- Cutting edge at the point of a demolition cutter's jaw. It shears concrete and rebar past an opposite blade, with 0.2 mm between them.
- Datum: midway between the jaw pivots; x outward, z up.
- Seat floor: 20.56 mm behind the shear plane, with a 0.46 shim on it.
- Seat's back wall: corners at (138, -198) and (147, -292), radius 7, with a bulge of radius 150 towards (133, -250) between them. From the lower corner the seat's wall slants on under the blade, through (122, -308).
- The neighbouring blade ends on a line from (89, -217.5) to (122, -198.5), its edge at the first point. The jaw ends at z = -309.
- Screw holes for M12 at (114, -226) and (122, -278); screws reach 12.5 mm past the shim.
- Up to 154 kN at the point, with shocks. Jaws can be pushed slightly aside.
- Changed on site. 300 a year, plus spares.

The edge meets rebar and shocks together, so I choose 42CrMo4, hardened through and tempered for toughness. It is milled and tapped while soft, then hardened and ground on both faces.

The thickness is 20 mm, which with the shim leaves 0.1 mm to the shear plane, half the blade gap. The back follows the seat's waisted wall, so the closing force goes into the jaw: 154 kN over about 94 x 20 mm is some 80 MPa on average. The point lies 16 mm below the end of this wall, though, so the force gathers at the wall's lower end. If the lowest 20 mm took it all, that would be 385 MPa, which the jaw's wear steel of 450 HB still bears, as it yields above 1000 MPa. A force below the wall also tips the blade about that end. The slanting wall under the blade and the neighbour at its upper end stop this; without friction they take roughly 130 and 90 kN. On the slant's 21 x 20 mm that is some 310 MPa, which the jaw bears too. The screws only hold the blade down. Their M12 threads run right through and engage over 12.5 mm.

The edge is hollow, with a radius of 160 mm. It continues the neighbour's edge and keeps a bar from sliding out to the point. Its flank falls back by 8° behind the edge.

If the jaws are pushed aside, two points could meet head-on. So the shear face is ground away by 1.4 mm at the point, on a 4° ramp about 20 mm long, and the blades ride past each other.

CAD program (build123d, mm):

```python
"""Tip blade. x is the brief's x, and y is its z; z runs from the shim, at 0, to the shear face, at 20."""

import math
from collections import namedtuple
from build123d import *

Bore = namedtuple("Bore", "at along d depth tap tap_depth pitch", defaults=(0, 0, 0))
UP, DOWN = (0, 0, 1), (0, 0, -1)


def tapped(points, z, size, through=0, depth=0):
    """Metric coarse holes that go down from z, through a plate or blind."""
    pitch, drill = {5: (0.8, 4.2), 6: (1, 5), 8: (1.25, 6.8), 10: (1.5, 8.5), 12: (1.75, 10.2)}[size]
    return [Bore((x, y, z), DOWN, drill, (through or depth) + 3 * pitch, size, through or depth, pitch) for x, y in points]


BLADE = (150, 38, 20)
BLADE_AT = (68, -143)
BLADE_LEAN = 60
BLADE_CORNER = 7
BLADE_RAKE = 8


def on_blade(u, v, *radius):
    """The place that lies u along the neighbouring blade from its middle and v toward its back."""
    c, s = math.cos(math.radians(BLADE_LEAN)), math.sin(math.radians(BLADE_LEAN))
    return (BLADE_AT[0] + u * c + v * s, BLADE_AT[1] - u * s + v * c, *radius)


TIP_BACK, TIP_END, TIP_EDGE = [(138, -198, BLADE_CORNER), (133, -250, 150), (147, -292, BLADE_CORNER)], -308, ((-61, -272), 160)  # the edge is hollow: centre, radius
TIP_RAMP = (40, 1.4, 4)  # the point's shear face is relieved, so that jaws that are pushed aside still pass: direction, depth, angle
TIP_OUTLINE = [on_blade(BLADE[0] / 2 + 0.1, -25), on_blade(BLADE[0] / 2 + 0.1, BLADE[1] / 2), *TIP_BACK, (122, TIP_END, 10), (84, TIP_END)]
TIP_SCREWS = [(114, -226), (122, -278)]
TIP_HOLES = tapped(TIP_SCREWS, BLADE[2], 12, BLADE[2])


def rounded(corners):
    """The polygon through corners (x, y), each rounded by its third number if it has one."""
    points, ends = [Vector(c[0], c[1]) for c in corners], []
    with BuildSketch() as sketch:
        with BuildLine():
            for k, p in enumerate(points):
                r = corners[k][2] if len(corners[k]) > 2 else 0
                a, b = (points[k - 1] - p).normalized(), (points[(k + 1) % len(points)] - p).normalized()
                half = math.acos(a.dot(b)) / 2
                ends.append((p + a * r / math.tan(half), p + b * r / math.tan(half)))
                if r:
                    ThreePointArc(ends[-1][0], p + (a + b).normalized() * (r / math.sin(half) - r), ends[-1][1])
            for k in range(len(points)):
                Line(ends[k - 1][1], ends[k][0])
        make_face()
    return sketch.sketch


def bores(holes):
    """What drills and taps take away."""
    out = []
    for h in holes:
        thread = [(h.tap, 0), (h.tap, h.tap_depth), (h.d, h.tap_depth)] if h.tap else [(h.d, 0)]
        with BuildPart() as hole:
            revolve(Plane.XZ * rounded([(d / 2, z) for d, z in [(0, 0), *thread, (h.d, h.depth), (0, h.depth + 0.3 * h.d)]]), Axis.Z)
        out.append(Plane(h.at, z_dir=h.along) * hole.part)
    return out


def tip_point():
    """The tip blade's point; X runs from it up the ramp."""
    (x, y), r = TIP_EDGE
    return Pos(x + math.sqrt(r**2 - (TIP_END - y) ** 2), TIP_END, BLADE[2] - TIP_RAMP[1]) * Rot(0, 0, TIP_RAMP[0])


(centre, r), t = TIP_EDGE, BLADE[2]
with BuildPart() as blade:
    extrude(rounded(TIP_OUTLINE), t, dir=UP)
    with Locations(centre):
        Cone(r + t * math.tan(math.radians(BLADE_RAKE)), r, t, rotation=(0, 0, 180), align=(Align.CENTER, Align.CENTER, Align.MIN), mode=Mode.SUBTRACT)
    with Locations(tip_point() * Rot(0, -TIP_RAMP[2], 0)):
        Box(80, 80, 5, align=(Align.CENTER, Align.CENTER, Align.MIN), mode=Mode.SUBTRACT)
    add(bores(TIP_HOLES), mode=Mode.SUBTRACT)

result = blade.part
```
